- The part is one half of the clamp that holds a drone's arm tube between two body plates.
- Datum: clamp centre on the tube's axis; x outward, z up. The plates' inner faces are at z = ±20.
- Tube: 30 mm across, 1.5 mm wall, rising outward by 1.5 degrees, with 5 mm holes through top and bottom at the clamp's middle.
- Four M4 bolts at (±18, ±20) pass through both plates and the clamp.
- Two M3 screws at (0, ±20) close the clamp on the lower plate before the upper plate goes on. Their heads, 5.5 mm across and 3 mm high, must stay below z = 20.
- Each plate is 2 mm thick, with locating holes of at least 4.5 mm at (±18, 0).
- Load: 126 N upward at the rotor, 596 mm out.
- The arm must not turn in the clamp.
- Wet, outdoors. 24,000 a year.

At 24,000 a year a die pays, and aluminium A380 casts the bosses, ribs and pins in one shot. The trough is tilted by 1.5 degrees, so the same casting turned end over end makes the other half. One die serves both.

The moment is 126 N x 0.596 m = 75 N m. If the bolt rows, 36 mm apart, took it alone, that would be 2.1 kN, or about 1 kN per M4 bolt. Four 10 mm bosses carry it to the plates, and ribs across the tube join them in pairs.

The half-shell is 52 mm long with a 3 mm wall. Each half stops 0.3 mm short of the tube's axis, so the bolts grip the tube before the halves meet. A cast pin enters the tube's 5 mm hole with 0.1 mm of play and keeps the arm from turning.

The M3 heads sit in recesses 4 mm deep. Two 4 mm pegs, 1.6 mm high, place the half on its plate without standing through it.

The part in FreeCAD (millimetres):

```python
"""Arm socket. Half a socket. Turned end over end it is the other half, and the trough between them rises by the dihedral."""

import math
import FreeCAD as App
import Part
from FreeCAD import Vector


def tan(a):
    return math.tan(math.radians(a))


def four(x, y, x0=0, y0=0):
    return [(x0 + i * x, y0 + j * y) for i in (1, -1) for j in (1, -1)]


DRAFT = 2
SPLIT = 0.3  # each half of a clamp stops this short of the tube's axis
M3_CLEAR, M4_CLEAR = 3.4, 4.5  # ISO 273 medium
DIHEDRAL = 1.5
SOCKET_L = 52
SOCKET_H = 20
SOCKET_WALL = 3
SOCKET_BOLTS, SOCKET_FLANGE = four(18, 20), 26
SOCKET_SCREWS, SOCKET_SEAT = [(0, 20), (0, -20)], 16  # hold a socket shut on the lower plate without the top plate
SOCKET_PEGS, PEG_D, PEG_H = [(18, 0), (-18, 0)], 4, 1.6
ARM_D, ARM_WALL = 30, 1.5
ARM_R = ARM_D / 2
PIN_H, PIN_HOLE, PIN_PLAY = 2, 5, 0.1  # the cast pin that keeps the tube from turning


def post(d, z0, z1, at, draft):
    """Round bosses or holes from z0 to z1: d across at z1, wider by the draft at z0."""
    h = abs(z1 - z0)
    r0, r1 = d / 2 + h * tan(draft), d / 2
    cones = []
    for x, y in at:
        cone = Part.makeCone(r0, r1, h, Vector(x, y, z0), Vector(0, 0, z1 - z0))
        # the seam faces the middle of the socket, where the ribs bury it
        cone.rotate(Vector(x, y, 0), Vector(0, 0, 1), -90 if y >= 0 else 90)
        cones.append(cone)
    return cones


def oblong(x0, x1, y0, y1, z):
    return Part.makePolygon([
        Vector(x0, y0, z), Vector(x1, y0, z), Vector(x1, y1, z), Vector(x0, y1, z), Vector(x0, y0, z),
    ])


def raised(x0, x1, y0, y1, z0, z1, draft):
    """A block from z0 up to z1, narrowing by the draft."""
    t = (z1 - z0) * tan(draft)
    return Part.makeLoft([
        oblong(x0, x1, y0, y1, z0),
        oblong(x0 + t, x1 - t, y0 + t, y1 - t, z1),
    ], True, True)


def trough(d, x0, x1):
    """The room of a tube along x."""
    # drawn towards -x, which puts the seam at the bottom, below the split
    return Part.makeCylinder(d / 2, x1 - x0, Vector(x1, 0, 0), Vector(-1, 0, 0))


def half_shell(d, wall, x0, x1):
    """The outside of half a sleeve round a tube along x, with drafted ends."""
    sleeve = trough(d + 2 * wall, x0 - 1, x1 + 1)
    return sleeve.common(raised(x0, x1, -d, d, SPLIT, d, DRAFT))


def clocking_pin(hole, play, tube_r, at):
    """It has that play in the tube's hole at the tube's skin."""
    return post(hole - play - 2 * PIN_H * tan(DRAFT), tube_r + 1, tube_r - PIN_H, at, DRAFT)


SOCKET_TILT = App.Placement(Vector(0, 0, 0), App.Rotation(Vector(0, 1, 0), -DIHEDRAL)).toMatrix()

shell = half_shell(ARM_D, SOCKET_WALL, -SOCKET_L / 2, SOCKET_L / 2).transformed(SOCKET_TILT)
parts = [raised(-18, 18, -SOCKET_FLANGE, SOCKET_FLANGE, -1, 4, DRAFT)]
parts += post(10, -1, SOCKET_H, SOCKET_BOLTS, DRAFT)
parts += post(9, -1, SOCKET_H, SOCKET_SCREWS, DRAFT)
parts += post(PEG_D + 3, ARM_R, SOCKET_H, SOCKET_PEGS, DRAFT)
pegs = post(PEG_D, SOCKET_H, SOCKET_H + PEG_H, SOCKET_PEGS, DRAFT)
for x, y in SOCKET_BOLTS[::2]:
    parts.append(raised(x - 2.2, x + 2.2, -y, y, -1, SOCKET_H, DRAFT))
socket = shell.multiFuse(parts).removeSplitter()
socket = socket.multiFuse(pegs).removeSplitter()

upper = Part.makeBox(200, 200, 100, Vector(-100, -100, SPLIT)).transformed(SOCKET_TILT)
socket = socket.common(upper).removeSplitter()
socket = socket.cut(trough(ARM_D, -SOCKET_L, SOCKET_L).transformed(SOCKET_TILT))
pin = clocking_pin(PIN_HOLE, PIN_PLAY, ARM_R, [(-(ARM_R - ARM_WALL / 2) * tan(DIHEDRAL), 0)])
socket = socket.multiFuse(pin).removeSplitter()

holes = post(M4_CLEAR, -1, SOCKET_H, SOCKET_BOLTS, 1.5)
holes += post(M3_CLEAR, -1, SOCKET_SEAT, SOCKET_SCREWS, 1.5)
holes += post(6, SOCKET_H, SOCKET_SEAT, SOCKET_SCREWS, DRAFT)
for hole in holes:
    socket = socket.cut(hole)

result = socket.removeSplitter()
Part.show(result)
```
